Please design the push rod of a 50 mm electric slide. It carries 466 N, 510 at peak, from the nut holder to the table's end plate.

Datum is the plate's rear face, where the rod starts. The plate has a 5.8 hole on the axis for an M5 screw that reaches 7.5 past the datum. At 70.5 the rod butts on the nut holder, whose 12.48 spigot enters 3, followed by an M12 × 1 thread that ends 17 inside. A 6 mm ball screw turns inside the rod; its tip comes to 20.5 from the datum.

Outside, the rod runs through a 15 bush that it should clear by 0.1 all round, because a rail does the guiding, and through a rubber wiper whose lip comes to 6.5 from the datum. It has to be held by a spanner when fitted. Expect dust, chips and bare hands. We build 1,500 a year.

Stainless 303 turns well and needs no plating under the wiper. The rod is turned, drilled from both ends and ground to 14.8, which gives the 0.1 clearance in the bush.

From the rear it has a 12.5 seat, 4 deep, that centres it on the spigot, then M12 × 1 to 18.5. The thread only pulls. Seat and outside are ground in one holding, so the rod runs true to the nut. The narrowest contact is the end face, between its chamfers: about 23.6 mm², or 20 MPa at 466 N.

A 7 bore, 52 deep, clears the ball screw by 0.5 a side and leaves 2 ahead of its tip at the stop. The front has M5, tapped 9.5 deep, with solid metal between the two holes.

The spanner flats are 13 apart and only 6 long, so they stop 0.5 short of the wiper's lip.

CAD program (CadQuery, mm):

```python
"""Rod."""

import math
import cadquery as cq

STROKE = 50
OVERTRAVEL = 1  # to each bumper
LEAD_IN = 0.5
EDGE_BREAK = 0.3
PITCH = {2: 0.4, 2.5: 0.45, 3: 0.5, 4: 0.7, 5: 0.8, 6: 1}
FRONT_RING_L = 4
WIPER_T = 3
WIPER_AT = FRONT_RING_L
BUSH_L = 8
BUSH_AT = WIPER_AT + WIPER_T
BORE_AT = BUSH_AT + BUSH_L
TABLE_AT = -15.5
PLATE_T = 11
BUMPER_T = 2
STEADY_PLAY = 0.2
HOLDER_AT = BORE_AT + BUMPER_T + OVERTRAVEL + STROKE
NOSE_THREAD = 12
FINE_PITCH = 1
SPIGOT_D = 12.5
ROD_AT = TABLE_AT + PLATE_T
ROD_D = 15
ROD_GROUND_D = ROD_D - STEADY_PLAY
ROD_L = HOLDER_AT - BUMPER_T - ROD_AT
ROD_FLATS, ROD_FLATS_L = 13, 6  # for a spanner of 13
ROD_END_TAP_DEEP, ROD_END_DRILL_DEEP = 9.5, 12
ROD_BORE, ROD_BORE_DEEP = 7, 52
ROD_SEAT_DEEP, ROD_TAP_DEEP, ROD_DRILL_DEEP = 4, 18.5, 20.5
POINT = math.tan(math.radians(31))  # height of a 118 degree drill point for each mm of radius


def drilled_hole(d, deep):
    """The hole that a twist drill leaves, down from the origin."""
    return (
        cq.Workplane("XZ")
        .polyline([(0, 0), (d / 2, 0), (d / 2, -deep), (0, -deep - d / 2 * POINT)])
        .close()
        .revolve(360, (0, 0, 0), (0, 1, 0))
    )


def tapped_hole(d, deep, drilled, pitch=None):
    """A blind thread with its tap drill, down from the origin."""
    core = d - (pitch or PITCH[d])
    thread = cq.Workplane("XY").circle(d / 2).extrude(-deep)
    return thread.union(drilled_hole(core, drilled))


rod = (
    cq.Workplane("XY")
    .circle(ROD_GROUND_D / 2)
    .extrude(ROD_L)
    .faces("<Z")
    .edges()
    .chamfer(LEAD_IN)
    .cut(tapped_hole(5, ROD_END_TAP_DEEP, ROD_END_DRILL_DEEP).mirror("XY"))
    .cut(drilled_hole(ROD_BORE, ROD_BORE_DEEP).translate((0, 0, ROD_L)))
    .cut(tapped_hole(NOSE_THREAD, ROD_TAP_DEEP, ROD_DRILL_DEEP, FINE_PITCH).translate((0, 0, ROD_L)))
    .cut(cq.Workplane("XY", origin=(0, 0, ROD_L)).circle(SPIGOT_D / 2).extrude(-ROD_SEAT_DEEP))
    .faces(">Z")
    .edges()
    .chamfer(EDGE_BREAK)
)

flats = (
    cq.Workplane("XY")
    .pushPoints([(0, ROD_FLATS / 2 + ROD_D / 2), (0, -ROD_FLATS / 2 - ROD_D / 2)])
    .rect(ROD_D, ROD_D)
    .extrude(ROD_FLATS_L)
)

result = rod.cut(flats)
```
